Four toothed pulleys in a robot's wrist each slide onto a 19 mm shaft against a fixed stop, and something has to keep the pulley there and stop the belt running off its open end. The pulley is 24.5 mm long and 46.6 mm across its teeth, with a 54 mm flange at its inner end only; the shaft ends 0.5 mm inside its outer face and has an M5 thread in the end, and the 15 mm wide belt's back runs at 50.2 mm diameter. It turns at up to 3,000 rpm in a dry, covered space; 800 are needed a year.

Both jobs fall on the same face, so one disc does them: an M5 screw in the shaft's end draws it against the pulley, and its rim is the missing belt flange.

The diameter is 54 mm, like the flange at the other end. It stands 3.7 mm above the teeth and 1.9 mm above the belt's back, so the belt cannot climb over. The shaft ends 0.5 mm short of the pulley's face; the disc therefore bears on the pulley and not on the shaft, and the screw's whole force clamps the pulley to its stop.

A belt leans on the rim only lightly, and 2 mm steel sheet is stiff enough for that. The screw loads the disc harder, because nothing stands behind its middle: the head is 8.5 mm across and the pulley's chamfered bore 20 mm. A grade 12.9 M5 screw at full torque pulls with about 10 kN. That puts 10,000 x (10 - 4.25) / pi = 18,300 N mm on the section through the hole. The rim beyond the bore helps little, so only the 20 mm over the bore count: (20 - 5.5) x 2² / 6 = 9.7 mm³, or about 1,900 MPa; soft sheet yields near 200 MPa, and the disc would dish into the 0.5 mm gap. The screw is therefore tightened to 1 N m only, with thread locker. It then pulls with about 1 kN, which bends the disc at about 190 MPa and still holds the pulley far harder than the belt pushes it. The edge of the hole sees more and may yield a little, but the section carries half as much again before the disc dishes. The hole is 5.5 mm. The discs are laser-cut, tumbled so that no burr cuts the belt, and zinc-plated.

The part in CadQuery (millimetres):

```python
"""Pulley washer."""

import cadquery as cq

CLEARANCE = {3: 3.4, 4: 4.5, 5: 5.5, 6: 6.6, 8: 9, 10: 11, 12: 13.5, 16: 17.5}
SHEET = 2
PULLEY_RIM = 54


def make_pulley_washer():
    """Holds the pulley on its shaft and is its outer flange."""
    return cq.Workplane("XY").circle(PULLEY_RIM / 2).circle(CLEARANCE[5] / 2).extrude(SHEET)


result = make_pulley_washer()
```
